Balls lie on the thin floor of a tilting frame, and a pusher runs on two rods beneath that floor. One cross-beam at each end of the frame carries both floor and rods.

Datum: the beam's middle along its length, and the floor's underside.
- Frame posts at both ends, 474 mm apart face to face, 25 mm deep or more, of aluminium tube.
- Floor: 1.5 mm sheet with 3.8 mm holes at 70 and 200 mm to each side.
- Rods: 10 mm in diameter, 32 mm to each side, axes 10 mm below the datum. They butt against the beam and have M5 threads in their ends.
- Room below the floor: 25 mm.
- Nothing may protrude on the side away from the rods.
- The pusher stalls with 207 N along the rods; assume one beam takes it.
- Two a year; keep them light.

The stall pushes sideways on the beam, so its depth along the rods counts most. Box tube of 6061-T6, 25 mm deep and 20 mm high, is sawn to 474 mm and welded between the posts. Half of 207 N at each rod bends it with 21 N m, about 15 MPa in the full section, so a tube is plenty.

The walls are 3 mm because the top one is tapped: four M3 threads take the floor screws, and each gets six turns.

Each rod is held by an M5 screw whose head lies inside the tube. The wall away from the rod has a 9.5 mm hole that lets the 8.5 mm head through; the wall at the rod has a 5.5 mm hole. The screw thus clamps a single wall against the rod's end. It can't crush the tube, and nothing stands out at the back.

The model, in FreeCAD:

```python
"""Frame floor beam. The pusher's rods are screwed to its +x side.

The origin is the middle of the tube, 10 below the floor's underside; y runs along the beam, z up.
"""

import FreeCAD as App
import Part
from FreeCAD import Vector

TUBE, WALL = 25, 3
CLEAR = {3: 3.4, 4: 4.5, 5: 5.5, 6: 6.6}  # clearance holes, ISO 273 medium
HEAD_WAY = {4: 8, 5: 9.5, 6: 11}
CAGE_Y = 262
LOW_RAIL = 20
CAGE_IN = CAGE_Y - TUBE
FLOOR_SCREWS_Y = (-200, -70, 70, 200)
PUSHER_ROD_Y = 32
X = Vector(1, 0, 0)
Z = Vector(0, 0, 1)


def holes(part, d, depth, way, points):
    """Drills the part from each point along way."""
    return part.cut([Part.makeCylinder(d / 2, depth, point, way) for point in points])


def bolt_holes(d, way_in, points, across=TUBE, wall=WALL, way=Z):
    """Through a tube along way: the near wall lets in the screw's head or a crush sleeve, which bears on the far wall."""
    near = [point - way * (across / 2) for point in points]
    return [(way_in, wall, way, near), (CLEAR[d], wall, way, [point + way * (across - wall) for point in near])]


rods = bolt_holes(5, HEAD_WAY[5], [Vector(0, k * PUSHER_ROD_Y, 0) for k in (-1, 1)], way=X)

outside = Part.makeBox(TUBE, 2 * CAGE_IN, LOW_RAIL, Vector(-TUBE / 2, -CAGE_IN, -LOW_RAIL / 2))
inside = Part.makeBox(
    TUBE - 2 * WALL, 2 * CAGE_IN, LOW_RAIL - 2 * WALL, Vector(-TUBE / 2 + WALL, -CAGE_IN, -LOW_RAIL / 2 + WALL)
)
result = outside.cut(inside)

for drilled in [(3, WALL, -Z, [Vector(0, y, LOW_RAIL / 2) for y in FLOOR_SCREWS_Y]), *rods]:
    result = holes(result, *drilled)

Part.show(result)
```
